This wall closes the front of a welded ballast box on a rental lifting machine. An air reservoir lies behind it, and its gauge and dump valve must be read and worked from outside.

Measure from the middle of the wall's foot:
- The foot stands on a frame rail; the lid's underside is 460 above it.
- The side walls' inner faces are 970.5 apart.
- The gauge's axis is 88 up. Its dial is 50 across and screws into the reservoir from outside.
- The dump valve's axis is 23 up. Its body is 22 across where it passes the wall, and it also goes in from outside.
- The reservoir may sit 2 mm off in any direction.
- The wall holds up the lid's front edge and takes knocks from pallet trucks.

It will be painted with the box. Make 120 a year.

A flat plate does all of this. It is laser-cut from 4.76 mm S235, 970.5 x 460 mm, to fit between the side walls and stand on the rail, where fillet welds close the box. That thickness welds without much warping and takes a truck's knock with a dent at worst.

Both fittings go in from outside, so each needs a round hole with room for a reservoir that sits 2 mm off. The gauge gets 58 mm for its 50 mm dial and the valve 30 mm for its 22 mm body, which leaves 4 mm all round in both cases. The axes are 65 mm apart, so 21 mm of plate remains between the holes. Under the lower one 8 mm is left, and the rail backs that strip once it is welded.

There are no folds and no threads: one cutting program makes the part.

The model, in CadQuery:

```python
"""Front wall. Y is up; the origin is the centre of its inner face, 230 above the middle of the foot."""

import cadquery as cq

T5 = 4.76
T8 = 7.94
BASE_TUBE = 80
FRAME_BOTTOM = 195
FRAME_TOP = FRAME_BOTTOM + BASE_TUBE
BOX_Y = 490
DECK = 735
FLOOR_TOP = FRAME_TOP + T8
TANK_D = 140
TANK_AXIS = TANK_D / 2 + 10
DUMP_Z = 15
GAUGE_HOLE, DUMP_HOLE = 58, 30  # for the reservoir's gauge and dump valve

floor = FLOOR_TOP - (DECK + FRAME_TOP) / 2
wall = (
    cq.Workplane("XY")
    .rect(2 * (BOX_Y - T5), DECK - FRAME_TOP)
    .moveTo(0, floor + TANK_AXIS)
    .circle(GAUGE_HOLE / 2)
    .moveTo(0, floor + DUMP_Z)
    .circle(DUMP_HOLE / 2)
    .extrude(T5)
)

result = wall
```
